Job: keep a lock's lever shut by standing behind a sliding catch, and let go when the key is turned a quarter turn.

The arm sits on a key-driven shaft with a 5 mm square, 1.8 long, below a 7.8 shoulder. An M3 screw with a 7 mm washer holds it. All sizes are from that shaft's axis. The catch's straight edge runs across, 6.7 below the axis, and lies 0.8 in front of the arm. It must be overlapped by at least 2, yet be fully clear after the quarter turn. The motor can withdraw the catch by 4, which must also free the arm.

As the lever lifts, the arm passes out through a well with 9.7 to each side. The core may be fitted half a turn round, and the lock must work just the same.

Prying at the lever loads the arm's end with 180 N at 8 mm. Make 10,000 a year.

Length and width decide this part. With an end radius of 9.2, the arm overlaps the catch's edge by 2.5 at its middle, comes free when the catch has gone back 4, and passes the well with 0.5 to spare. With a width of 11.2, its side stands 5.6 from the axis after a quarter turn and clears the edge by 1.1.

Both ends are alike, so it doesn't matter which way round the core goes in.

It is stamped from 2 mm C45, since the outline is flat and the hole can be punched with it. The square hole leaves 6.1 mm of width at the axis, where 180 N at 8 mm gives about 355 MPa. Hardening to 38 HRC puts yield far above that and resists wear where the arm rides over the catch. Corners are rounded to 1.5, and zinc plating protects it.

The part in FreeCAD (millimetres):

```python
"""Barrel arm."""

import FreeCAD as App
import Part
from FreeCAD import Vector

ARM_T = 2
ARM_R = 9.2
HUB_R = 5.6
ARM_SQUARE = 5


def upright_edges(shape):
    return [e for e in shape.Edges if abs(e.tangentAt(e.FirstParameter).z) > 0.99]


def square(size, corner):
    box = Part.makeBox(size, size, ARM_T, Vector(-size / 2, -size / 2, 0))
    return box.makeFillet(corner, upright_edges(box))


def barrel_arm():  # two ends alike, as the core may be fitted half a turn round
    arm = Part.makeBox(2 * HUB_R, 3 * ARM_R, ARM_T, Vector(-HUB_R, -1.5 * ARM_R, 0))
    arm = arm.common(Part.makeCylinder(ARM_R, ARM_T))
    arm = arm.makeFillet(1.5, upright_edges(arm))
    return arm.cut(square(ARM_SQUARE + 0.1, 1))


result = barrel_arm()
Part.show(result)
```
